Eight lithium-ion cells lie side by side in a battery pod. A holder at each end of the row keeps them apart and carries two circuit boards on top. One design should serve both ends. Positions count from the middle of the row: x along the cells, y along the row.

- Cells: 18.4 mm in diameter, 65 mm long, 20 mm apart. Welded tabs join their end faces, which must stay free.
- Base: a steel plate with M3 threads at x ±36.7, y ±40.
- Boards: one with holes at x ±28, y ±20; the other at x ±28, y −40 and −60.
- 29 mm of height for cells and holders above the plate.
- The cells weigh 0.4 kg together; the pod gets knocked about.
- 200 a year.

Each holder is a bar, 163 × 23 × 9 mm, with eight holes of 18.8 mm. That leaves 0.2 mm round each cell for a soft bedding, 1.2 mm of wall between cells and 2.1 mm above and below. The bar ends flush with the cells, so the tabs lie free on its outer side.

Two feet, 2 mm thick, stand outward to the plate's threads, where a screwdriver reaches them past the cells.

The boards' screws go into the top face at x 28, the middle of the bar. They fall at y 20, 40 and 60, always between two cells, where the holes leave most material; 1.7 mm holes, 6 mm deep, take small tapping screws. The second board needs them at one end of the row only. I put them at both ends, and the same piece then serves the other side when turned round.

PA12 powder printing suits the thin webs, insulates, and needs no tool.

CAD program (FreeCAD, mm):

```python
"""Cell holder. Around the middle of the row of cells; z = 0 is the top of the steel plate. It has the holes for the boards at both ends, and so serves either side."""

import FreeCAD as App
import Part
from FreeCAD import Vector

GLUE = 0.2
CELL_D = 18.4
CELL_L = 65
CELL_PITCH = 20
CELLS = 8
PACK_H = 23
HOLDER_T = 9
HOLDER_FEET = 80
HOLDER_SCREW_X = 36.7
BMS_HOLES = (56, 40)
CHARGER_Y = -50
CHARGER_HOLES = (56, 20)
CLEAR = {2: 2.4, 2.5: 2.9, 3: 3.4, 4: 4.5, 5: 5.5}  # clearance holes


def grid(pitch, centre=(0, 0)):
    return [(centre[0] + i * pitch[0] / 2, centre[1] + j * pitch[1] / 2) for i in (-1, 1) for j in (-1, 1)]


PACK_SCREWS = grid(BMS_HOLES) + grid(CHARGER_HOLES, (0, CHARGER_Y))

x0 = CELL_L / 2 - HOLDER_T
width = CELLS * CELL_PITCH + 3
part = Part.makeBox(HOLDER_T, width, PACK_H, Vector(x0, -width / 2, 0))
corners = [e for e in part.Edges if e.BoundBox.XLength > HOLDER_T / 2]
part = part.makeFillet(4, corners)

holes = []
for i in range(CELLS):
    y = (i - (CELLS - 1) / 2) * CELL_PITCH
    holes.append(Part.makeCylinder(CELL_D / 2 + GLUE, HOLDER_T + 2, Vector(x0 - 1, y, PACK_H / 2), Vector(1, 0, 0)))

feet = []
for k in (-1, 1):
    y = k * HOLDER_FEET / 2
    feet.append(Part.makeBox(2 * (HOLDER_SCREW_X - CELL_L / 2), 10, 2, Vector(CELL_L / 2, y - 5, 0)))
    holes.append(Part.makeCylinder(CLEAR[3] / 2, 4, Vector(HOLDER_SCREW_X, y, -1)))

for x, y in PACK_SCREWS:
    if x > 0 > y:
        for k in (-1, 1):
            holes.append(Part.makeCylinder(0.85, 6, Vector(x, k * y, PACK_H), Vector(0, 0, -1)))

part = part.fuse(feet).removeSplitter()
result = part.cut(holes)
Part.show(result)
```
